- Rear half of a tub round a lifting carriage. It covers the belts below the carriage's deck, and keeps the window that the carriage passes through filled.
- Datum: the deck's underside, on the arm's turning axis.
- The deck reaches from x −62 to 134, and to y 41. It has M3 threads at x −57 and 129, y 35.
- The window's edge is 4.2 mm outside the deck. Over the stroke, its plate passes from z −8.5 to 82.5.
- Belts run down to z −25, and the end of their turning countershaft, at x 60.7 and y 0, down to z −29.2. The arm's lid turns below z −33.5.
- A 50 mm shaft flange turns on the axis, through the floor.
- A key must reach two motor screws from below: x 90.5 and 123, y 16.3.
- Three thin cables are tied to the left wall near its top, at y 5 to 12.
- The front half meets it at y 0.
- 120 a year.

A thin tub 116 mm deep, with posts and holes, would need a mould or several folded pieces. At 120 a year, it is printed in PETG instead. It stands on its floor, and all its walls are upright, so it needs no support.

The walls reach from z −32 to 84. The window is thus filled at both ends of the stroke, with 1.5 mm to spare at the top edge. The floor passes 1.5 mm above the turning lid, and 1.3 mm below the countershaft's end.

Walls and floor are 1.5 mm thick. They stand 0.2 mm off the deck, which leaves 2.5 mm to the window's edge, too narrow for a finger.

Two posts rise from the floor to the deck, so long M3 screws clamp solid plastic and not a thin wall. Their heads are sunk, because of the lid below. The floor has a 53 mm opening for the flange and 6 mm holes for the key. Two 3.5 mm holes in the left wall take the cable tie.

The model, in FreeCAD:

```python
"""Carriage guard rear."""

import math
import FreeCAD as App
import Part
from FreeCAD import Vector

HALF = 180
SHOULDER_Y = -5
PILOT_H = 3
RAIL_X = 45
RAIL_Y = -62
BLOCK_H = 16
BACK_Y = RAIL_Y + BLOCK_H
SERVO_BOLTS = 23
DECK_X = (-RAIL_X - 17, 134)
DECK_HALF = SHOULDER_Y - BACK_Y
SHROUD_Z = (-32, 84)
SHROUD_T = 1.5
SHROUD_PLAY = 0.2
CLEAR = {1.6: 1.8, 2: 2.4, 3: 3.4, 4: 4.5, 5: 5.5, 6: 6.6, 8: 9}
BELTS = {"lift": (3, 24, 24, 174, 9), "shoulder 1": (2, 80, 20, 200, 9), "shoulder 2": (3, 80, 20, 285, 9),
         "elbow 1": (2, 72, 16, 188, 6), "elbow 2": (3, 42, 14, 180, 9), "turn": (2, 36, 16, 214, 6)}
UP = Vector(0, 0, 1)
DOWN = Vector(0, 0, -1)
LEFT = Vector(-1, 0, 0)


def sin(angle):
    return math.sin(math.radians(angle))


def cos(angle):
    return math.cos(math.radians(angle))


def centres(belt):
    """Centre distance of the two pulleys under a stock belt."""
    pitch, large, small, length, _ = BELTS[belt]
    free, step = length - pitch * (large + small) / 2, pitch * (large - small) / (2 * math.pi)
    return (free + math.sqrt(free ** 2 - 8 * step ** 2)) / 4


def level(z, points):
    return [Vector(x, y, z) for x, y in points]


def square(radius, x=0, y=0):
    return [(x + radius * cos(a), y + radius * sin(a)) for a in (45, 135, 225, 315)]


COUNTER_X = centres("shoulder 2")
SHOULDER_MOTOR_X = COUNTER_X + centres("shoulder 1")
SHROUD_HOLES = [(x, side * (DECK_HALF - inset)) for side, inset in ((-1, 15), (1, 6)) for x in (DECK_X[0] + 5, DECK_X[1] - 5)]
SHOULDER_SHAFT_STEPS = [(19.98, PILOT_H), (50, 10.5), (28, 25), (25, 38), (18.6, 1.6), (20, 7.4)]


def pad(x, y, z, radius=0):
    """A block between the limits x, y and z, its upright corners rounded."""
    block = Part.makeBox(x[1] - x[0], y[1] - y[0], z[1] - z[0], Vector(x[0], y[0], z[0]))
    if radius:
        block = block.makeFillet(radius, [e for e in block.Edges if e.BoundBox.ZLength > 0.01])
    return block


def span(size, middle=0):
    return middle - size / 2, middle + size / 2


def drill(shape, points, d, depth, way=UP):
    """Holes from the points into the shape; way is the side of a screw's head."""
    return shape.cut([Part.makeCylinder(d / 2, depth, point, -way) for point in points])


def countersink(shape, points, d, head, way=UP):
    return shape.cut([Part.makeCone(head / 2, d / 2, (head - d) / 2, point, -way) for point in points])


def shroud(side):
    """One half of the tub round the carriage, which covers the shoulder's belts and shows the window a smooth wall."""
    (low, high), floor, room = SHROUD_Z, SHROUD_Z[0] + SHROUD_T, DECK_HALF + SHROUD_PLAY
    left, right, holes = DECK_X[0] - SHROUD_PLAY, DECK_X[1] + SHROUD_PLAY, [(x, y) for x, y in SHROUD_HOLES if y * side > 0]
    tub = pad((left - SHROUD_T, right + SHROUD_T), span(2 * (room + SHROUD_T)), SHROUD_Z, SHROUD_T)
    tub = tub.cut(pad((left, right), span(2 * room), (floor, high)))
    for (x, y), wall in zip(holes, (left, right)):
        tub = tub.fuse(pad(sorted((wall, x - math.copysign(4, wall))), span(9, y), (floor, 0)))
    tub = tub.removeSplitter()
    tub = tub.cut(pad(span(2 * HALF), sorted((side * SHROUD_PLAY, -side * HALF)), SHROUD_Z))
    tub = drill(tub, level(floor, [(0, 0)]), SHOULDER_SHAFT_STEPS[1][0] + 3, SHROUD_T)
    tub = drill(tub, level(floor, square(SERVO_BOLTS, SHOULDER_MOTOR_X)), 6, SHROUD_T)  # a key reaches the servo's screws
    tub = drill(tub, level(0, holes), CLEAR[3], -low)
    return countersink(tub, level(low, holes), CLEAR[3], 6.7, DOWN)


part = shroud(1)
part = drill(part, [Vector(DECK_X[0] - SHROUD_PLAY - SHROUD_T, y, SHROUD_Z[1] - 6) for y in (5, 12)], 3.5, SHROUD_T, LEFT)  # for the cables' tie

result = part.removeSplitter()
Part.show(result)
```
